The deck is the middle floor of a quadcopter: it clamps four arms from above and carries the electronics and tail. Origin at the craft's centre, tail toward +x; the arms' support ends at about x = 32.

From below, M3 screws at (±15.25, ±15.25) and (±7.5, ±19) must find their thread here. Others pass through at (±25, ±12.5) and (75, ±12.5) into posts and camera plates above. Two 2 mm dowels come up at (0, ±11). A video transmitter bolts on with M2 screws on a 20 mm square about (50, 0); buyers may also fit one on a 30.5 mm square.

A circuit board's socket hangs to 0.6 mm above the deck near x = −17, 10 mm wide. Two 4 mm power leads are tied down side by side at x = 68, and someone will tug them upward with 50 N. We build 500 a year.

Phenolic laminate, 2.5 mm thick, insulates under the boards and is cheap to rout. It is too soft to tap, so the eight threaded places are 4.2 mm holes for steel press nuts. Posts and camera plates get 3.2 mm clearance holes, and the dowels 2.1 mm.

The tail is the part to check. If the deck alone took the 50 N tug at x = 68, the moment at x = 40 would be 1,400 N mm. About 16 mm of width is left there beside the window and screw holes, which gives some 82 MPa. That is close enough to the laminate's strength that I count on the posts and what they carry to share it.

A pair of 3.2 mm holes at (68, ±5) takes the cable tie. Both transmitter patterns are drilled 2.3 mm. The front window gives the hanging socket room, and the plate widens to 37 mm round the outer transmitter holes.

The model, in CadQuery:

```python
"""Deck plate."""

import math
import cadquery as cq

PLATE_T = 2.5
POST_Y = 12.5  # standoffs and cage plates stand in two rows
POST_X = 25
TAIL_POST_X = 75
STACK = 30.5  # standard flight stack pattern
ROOT_SCREW = (7.5, 19)  # inner arm screw
BAY_X, BAY_PATTERN = 50, 20  # standard 20 x 20 transmitter pattern
M2_CLEAR = 2.3
M3_CLEAR = 3.2
CLINCH_HOLE = 4.2
CORNERS = [(-1, -1), (-1, 1), (1, -1), (1, 1)]  # front left, front right, rear left, rear right
SIDES = (-1, 1)
DOWEL_D = 2
DOWEL_Y = 11
DOWEL_PLAY = 0.1
DECK_HALF = [(-31, 5, 3), (-36, 9, 2), (-36, 17, 3), (-23, 20.5, 10), (-13, 25.5, 10), (13, 25.5, 10), (23, 20.5, 10), (31, 16.8, 3), (36.5, 19.3, 2.5), (42, 12.8, 6), (57.5, 12.8, 6),
             (62, 18.6, 3), (69.5, 18.6, 6), (80.5, 15, 4), (81, 8, 2.5), (77, 5, 3)]
DECK_WINDOWS = [[(-23, -7, 2), (-12, -7, 2), (-12, 7, 2), (-23, 7, 2)], [(-8, 0, 2), (0, -8, 2), (8, 0, 2), (0, 8, 2)], [(33, -4, 2), (47, -5.5, 2), (47, 5.5, 2), (33, 4, 2)],
                [(53, -5.5, 2), (62, -4.5, 2), (62, 4.5, 2), (53, 5.5, 2)]]  # the first is room for the speed controller's socket
TIE_AT = (68, 5)


def outline(corners):
    """A closed wire through corners (x, y, radius)."""
    turns = []
    for before, corner, after in zip(corners[-1:] + corners[:-1], corners, corners[1:] + corners[:1]):
        at = cq.Vector(*corner[:2])
        a, b = ((cq.Vector(*p[:2]) - at).normalized() for p in (before, after))
        half, r = a.getAngle(b) / 2, corner[2]
        turns.append((at + a * (r / math.tan(half)), at + (a + b).normalized() * (r * (1 / math.sin(half) - 1)), at + b * (r / math.tan(half))))
    start = turns[0][-1]
    wire = cq.Workplane("XY").moveTo(start.x, start.y)
    for begin, middle, end in turns[1:] + turns[:1]:
        wire = wire.lineTo(begin.x, begin.y).threePointArc((middle.x, middle.y), (end.x, end.y))
    return wire.close()


def flipped(corners):
    return [(c[0], -c[1], *c[2:]) for c in corners[::-1]]


def whole(half):
    return half + flipped(half)


def square(x, y, centre=0):
    return [(centre + sx * x, sy * y) for sx, sy in CORNERS]


def pair(x, y=POST_Y):
    return [(x, s * y) for s in SIDES]


STACK_HOLES = square(STACK / 2, STACK / 2)
ROOT_HOLES = square(*ROOT_SCREW)
POST_HOLES = square(POST_X, POST_Y)
BAY_HOLES = square(BAY_PATTERN / 2, BAY_PATTERN / 2, BAY_X)
SPARE_BAY_HOLES = square(STACK / 2, STACK / 2, BAY_X)
DOWEL_HOLES = pair(0, DOWEL_Y)

plate = outline(whole(DECK_HALF)).extrude(PLATE_T)
for window in DECK_WINDOWS:
    plate = plate.cut(outline(window).extrude(PLATE_T))

plate = (
    plate.faces(">Z").workplane(origin=(0, 0, 0))
    .pushPoints(STACK_HOLES + ROOT_HOLES).hole(CLINCH_HOLE)
    .pushPoints(POST_HOLES + pair(TAIL_POST_X) + pair(*TIE_AT)).hole(M3_CLEAR)
    .pushPoints(DOWEL_HOLES).hole(DOWEL_D + DOWEL_PLAY)
    .pushPoints(BAY_HOLES + SPARE_BAY_HOLES).hole(M2_CLEAR)
)

result = plate
```
